- Sits under the screw that locks a drone's landing leg to a slotted side plate.
- Datum: the plate's outer face, on the screw's axis.
- Plate: 1.5 mm laminate with a slot 3.2 mm wide. At the usual stance the slot has a round seat of 5.6 mm. The plate's edge is 5 mm from the slot's centre line.
- Screw: M3x10, head 5.5 mm, into a thread 7.5 mm deep that starts just behind the plate.
- In the seat the collar must hold 200 N sideways by its shape; anywhere else in the slot it must clamp.
- Users reset it outdoors with a hex key.
- 1,200 a year.

One part can do both jobs if it works either way up. I turn it from 6061-T6 bar and anodise it black.

One side is a spigot of 5.5 mm that drops into the seat with 0.1 mm of play. It is 1.3 mm long, 0.2 mm less than the plate, so the flange does the clamping and the spigot never touches the leg behind. Turned over, the flat flange bridges the slot and the screw's head rests on the spigot's end. The screw then still has 5.2 mm of thread.

The flange is 8 mm across, inside the plate's edge, and 2 mm thick to bear the screw's preload. The parting blade cuts the spigot and leaves a sharp corner under the flange, so it sits flat on the plate. The bore is 3.1 mm.

CAD program (CadQuery, mm):

```python
"""Lock collar. The flange clamps the slotted side plate (the cheek) at z = 0; the spigot stands in the seat."""

import cadquery as cq

SHEET = 1.5  # the side plate's laminate
CHEEK_T = SHEET
LOCK_SEAT = 5.6  # a round seat in the arc slot takes the lock collar at the standing angle; at other angles the collar is turned over, and its flange clamps the slot's sides
COLLAR_D, COLLAR_T, COLLAR_BORE = 8, 2, 3.1  # the flange bears the lock screw's whole preload
SPIGOT_D, SPIGOT_L, SPIGOT_CHAMFER = LOCK_SEAT - 0.1, CHEEK_T - 0.2, 0.2

collar = (
    cq.Workplane("XY")
    .circle(COLLAR_D / 2)
    .extrude(COLLAR_T)
    .faces("<Z")
    .workplane()
    .circle(SPIGOT_D / 2)
    .extrude(SPIGOT_L)
    .faces("<Z or >Z")
    .edges()
    .chamfer(SPIGOT_CHAMFER)
    .faces(">Z")
    .workplane()
    .hole(COLLAR_BORE)
)

result = collar
```
